- Joins the front half of a folding massage chair: one strut stands on it and two legs hang below it, all in one plane.
- Datum: the bar's middle. The strut, 25 mm square, stands at 0. The legs, also 25 mm square, are centred at 208 mm to each side.
- Two hooks, each 30 mm wide, rest on its upper front edge at 135 mm to each side and drop down outside it. They keep the chair's legs from spreading.
- Worst load: 500 N from the strut and 350 N from each hook.
- The chair may be 550 mm wide at most. No open or sharp ends.
- Indoors, wiped with disinfectant.
- 2,000 a year.

The bar is a beam on two legs. Each leg pushes back with 250 + 350 = 600 N, so the middle sees 600 × 208 − 350 × 135 = 78 N m.

Square tube 25 x 1.5 mm matches the width of strut and legs, so their sides line up for welding. Its section modulus is about 970 mm³, which gives 80 MPa. In S355 that is a reserve of more than four, useful for a part that people will step on.

The length is 460 mm. That leaves 9.5 mm beyond each leg's outer face, room for the weld bead, and stays well inside 550 mm with a plug in each end. The stock tube's 3 mm corner radius gives the hooks a smooth edge to lie on. No holes are needed: the tube is sawn square, welded, then powder coated.

The model, in CadQuery:

```python
"""Front crossbar, stood on end: its middle, the brief's datum, is at z = 230."""

import cadquery as cq

SIZE, WALL, RADIUS = 25, 1.5, 3
FRONT_BAR = 460


def tube(size, wall, radius, length):
    """Square tube up from z = 0."""
    inside = size - 2 * wall
    bore = (
        cq.Workplane("XY")
        .box(inside, inside, length, centered=(True, True, False))
        .edges("|Z")
        .fillet(radius - wall)
    )
    return (
        cq.Workplane("XY")
        .box(size, size, length, centered=(True, True, False))
        .edges("|Z")
        .fillet(radius)
        .cut(bore)
    )


result = tube(SIZE, WALL, RADIUS, FRONT_BAR)
```
